A robot's battery slides in from the tail until it meets a fixed lip. Something must then hold it there, and come off quickly for a change.

- Battery: 190 mm wide, 95 high, 3.7 kg, standing on a steel plate. Datum: its rear face, the plate's top and the centre line.
- A foam pad, 120 x 40 mm, 7 mm thick and 5 when squeezed, goes between battery and this part, from 10 to 50 mm up.
- The plate has two M5 threads, 41 mm behind the datum and 90 mm apart.
- The battery's plug sits on the rear face, 60 mm to one side. It begins 64 mm up and must come out with this part in place.
- Jolts of 2 g in a van push the battery backwards.
- One person with a hex key; 100 a year.

The battery pushes back with 3.7 × 2 × 9.81 = 73 N, about 30 mm above the plate. A plain angle takes that: mild steel, 3 mm thick, laser-cut, bent once and zinc-plated.

The upright stands 5 mm behind the battery, so the pad is squeezed by 2 mm and keeps the battery against its lip without rattling. The angle is 130 mm wide to back the whole pad, and 55 mm high, which leaves 9 mm under the plug.

At the bend the stress is 73 × 27 / (130 × 3² / 6) = 10 MPa, so it needs no gussets.

The foot points away from the battery and is 46 mm long. Both screws are then in the open, where a key reaches them from the tail. Its end lies 10 mm behind the screws, so they hold the angle down with 73 × 30 / 10 = 219 N between them.

The model, in CadQuery:

```python
"""Battery door."""

import cadquery as cq

DOOR_T = 3
DOOR_W = 130
DOOR_SCREWS = [(36, -45), (36, 45)]

CLEAR = {2: 2.4, 3: 3.4, 4: 4.5, 5: 5.5, 6: 6.6, 2.2: 2.6, 2.9: 3.3, 3.5: 3.9}  # clearance holes
DOOR_LINE = [(0, 55), (0, 0), (46, 0)]


def make_battery_door():
    """An angle behind the battery: through its pad it presses the battery against the fixed lip.

    The origin lies on the plate's top and the centre line, 5 behind the battery's rear face; x points to the tail"""
    top, corner, tail = DOOR_LINE
    door = (
        cq.Workplane("XZ")
        .moveTo(*top)
        .lineTo(corner[0], corner[1] + 2 * DOOR_T)
        .tangentArcPoint((corner[0] + 2 * DOOR_T, corner[1]), relative=False)
        .lineTo(*tail)
        .lineTo(tail[0], tail[1] + DOOR_T)
        .lineTo(corner[0] + 2 * DOOR_T, corner[1] + DOOR_T)
        .tangentArcPoint((corner[0] + DOOR_T, corner[1] + 2 * DOOR_T), relative=False)
        .lineTo(top[0] + DOOR_T, top[1])
        .close()
        .extrude(DOOR_W / 2, both=True)
    )
    screws = cq.Workplane("XY").pushPoints(DOOR_SCREWS).circle(CLEAR[5] / 2).extrude(DOOR_T)
    return door.cut(screws)


result = make_battery_door()
```
